- Keeps visitors' fingers out of a belt drive on the back of a robot's shoulder.
- The drive sits on a flat aluminium plate, 5 mm thick, which may be drilled and tapped wherever the drive leaves it free.
- Datum: the large pulley's axis on the plate's outer face. The small pulley lies 55.1 mm away and shifts by ±1 mm to tension the belt.
- Large pulley: 30 mm across, with four screw heads, 7.6 mm wide, round it on a 52 mm circle, at 45° to the line between the pulleys.
- Small pulley: 13 mm over its flanges, with two screw heads, 5.7 mm wide, on a 24 mm circle, square to that line.
- Nothing stands more than 13.5 mm above the plate.
- A visitor may push on it with 150 N.
- Must come off to change the belt. 20 a year.

The guard is a closed cap that follows the two pulleys: ends of 32.5 and 18 mm radius, joined by tangents. Sintered PA12 makes the thin walls and inner posts in one piece, at a number that pays for no mould.

The wall is 1.6 mm. Inside, the large end has 30.9 mm of radius for screw heads that reach 29.8 mm. The small end has 16.4 mm for heads that reach 14.9 mm with the motor at the end of its slide. The cap stands 18.4 mm high with a ceiling of 4 mm, which clears the pulleys by 0.9 mm.

Two M3 screws pass through 7 mm posts at 21 and 42.1 mm from the datum. Both posts stand inside the belt's loop, between the pulleys, so the guard needs no ears outside. They reach down to the plate and take a push that lands on them: 150 N over two sections of 29 mm² is 2.6 MPa. The outer edge is chamfered 1.2 mm.

A push over the large pulley lands on the ceiling instead, which is why that is thicker than the wall. Taken as a disc of 30.9 mm radius, clamped at its edge, with 1700 MPa for PA12, a ceiling of 1.6 mm would sink 4.1 mm under 150 N; the turning pulley lies 0.9 mm below it. At 4 mm, even if it only rests on its edge, it sinks 0.6 mm. The two screw heads are sunk 2.4 mm into it, so screws 20 mm long reach 4 mm into the plate.

CAD program (build123d, mm):

```python
"""Shoulder guard."""

from collections import namedtuple
from math import acos, atan2, cos, degrees, pi, radians, sin, sqrt
from build123d import *

FAR = 600  # a cutter of this length passes through anything
CLEAR = {1.6: 1.8, 2: 2.4, 2.5: 2.9, 3: 3.4, 4: 4.5, 5: 5.5, 6: 6.6, 8: 9}
COUNTERBORE = {2: (4.4, 2.2), 3: (6.5, 3.3), 4: (7.5, 4.4), 5: (9.5, 5.4), 6: (11, 6.4), 8: (14.5, 8.6)}
Motor = namedtuple("Motor", "name sold_as stages pilot shaft reach hold screw circle count grams place", defaults=[None])
ABSOLUTE = "battery-backed multi-turn absolute serial encoder"
SHOULDER_MOTOR = Motor("Shoulder motor", f"DC servo motor 24 V 60 W with spring brake and {ABSOLUTE}", ((35, 52), (30, 10), (24, 8)), 13, 5, 18, "flat", 3, 24, 2, 330)
Reducer = namedtuple("Reducer", "name size ratio d length circle screw flange flange_circle flange_screw flange_count grams finish", defaults=["aluminium"])
SHOULDER_REDUCER = Reducer("Shoulder reducer", 17, 100, 64, 56, 52, 4, 34, 24, 4, 6, 640)
BELT_PITCH = 2
BELT_LINE = 0.25
SMALL_TEETH = 16
LARGE_TEETH = 48
BeltDrive = namedtuple("BeltDrive", "reducer motor belt plate")  # belt: its length; plate: the thickness that carries both
SHOULDER_ROLL_DRIVE = BeltDrive(SHOULDER_REDUCER, SHOULDER_MOTOR, 176, 5)
GUARD_WALL = 1.6
GUARD_HEIGHT = 18.4
GUARD_CEILING = 4  # keeps a hand's push off the turning pulley
GUARD_SINK = 2.4  # depth of the recesses for the screw heads
GUARD_SCREW_X = 21
GUARD_SCREW_BACK = 13


def sind(angle):
    return sin(radians(angle))


def cosd(angle):
    return cos(radians(angle))


def ring_of(circle, count, start=0.0):
    return [(circle / 2 * cosd(start + 360 * k / count), circle / 2 * sind(start + 360 * k / count)) for k in range(count)]


def facing(origin, out, x=None):
    """A work plane on a face, looking out of the metal."""
    return Plane(origin, x_dir=x, z_dir=out) if x else Plane(origin, z_dir=out)


UP, DOWN = (Align.CENTER, Align.CENTER, Align.MIN), (Align.CENTER, Align.CENTER, Align.MAX)
Z = Vector(0, 0, 1)


def spots(points, out):
    return Locations(*[facing(Vector(point), out).location for point in points])


def drill(points, d, depth=None, out=Z):
    """Holes at the points, against the direction out; right through if no depth is given."""
    with spots(points, out):
        Cylinder(d / 2, depth or 2 * FAR, align=DOWN if depth else Align.CENTER, mode=Mode.SUBTRACT)


def rod(d, low, high, at=(0, 0), mode=Mode.ADD):
    with Locations((*at, min(low, high))):
        Cylinder(d / 2, abs(high - low), align=UP, mode=mode)


def link_shape(a, ra, b, rb, plane=Plane.XY):
    """Two circles and the tangents between them."""
    a, b = Vector(a), Vector(b)
    heading, spread = degrees(atan2((b - a).Y, (b - a).X)), degrees(acos((ra - rb) / (b - a).length))
    on = lambda centre, r, angle: centre + Vector(cosd(heading + angle), sind(heading + angle)) * r
    with BuildSketch(plane) as sketch:
        with BuildLine():
            ThreePointArc(on(a, ra, spread), on(a, ra, 180), on(a, ra, -spread))
            Line(on(a, ra, -spread), on(b, rb, -spread))
            ThreePointArc(on(b, rb, -spread), on(b, rb, 0), on(b, rb, spread))
            Line(on(b, rb, spread), on(a, ra, spread))
        make_face()
    return sketch.sketch


def pulley_r(count):
    return count * BELT_PITCH / (2 * pi) - BELT_LINE


def centres(drive):
    """Distance from reducer to motor that the belt's length gives."""
    rest, step = drive.belt - BELT_PITCH * (SMALL_TEETH + LARGE_TEETH) / 2, 2 * (pulley_r(LARGE_TEETH) - pulley_r(SMALL_TEETH))
    return round((rest + sqrt(rest ** 2 - 2 * step ** 2)) / 4, 1)


def reducer_screws(reducer):
    return ring_of(reducer.circle, 4, 45)


def guard_screws(drive):
    return [(GUARD_SCREW_X, 0), (centres(drive) - GUARD_SCREW_BACK, 0)]


drive = SHOULDER_ROLL_DRIVE
large = None

large, small = large or drive.reducer.d / 2 + 0.5, drive.motor.stages[0][0] / 2 + 0.5
with BuildPart() as part:
    extrude(link_shape((0, 0), large, (centres(drive), 0), small), amount=GUARD_HEIGHT)
    chamfer(part.edges().group_by(Axis.Z)[-1], 1.2)
    extrude(link_shape((0, 0), large - GUARD_WALL, (centres(drive), 0), small - GUARD_WALL), amount=GUARD_HEIGHT - GUARD_CEILING, mode=Mode.SUBTRACT)
    for at in guard_screws(drive):
        rod(7, 0, GUARD_HEIGHT, at)
    drill(guard_screws(drive), CLEAR[3])
    drill([(*at, GUARD_HEIGHT) for at in guard_screws(drive)], COUNTERBORE[3][0], GUARD_SINK)
    if large < drive.reducer.circle / 2:
        drill(reducer_screws(drive.reducer), COUNTERBORE[drive.reducer.screw][0] + 1, 3.2, -Z)

result = part.part
```
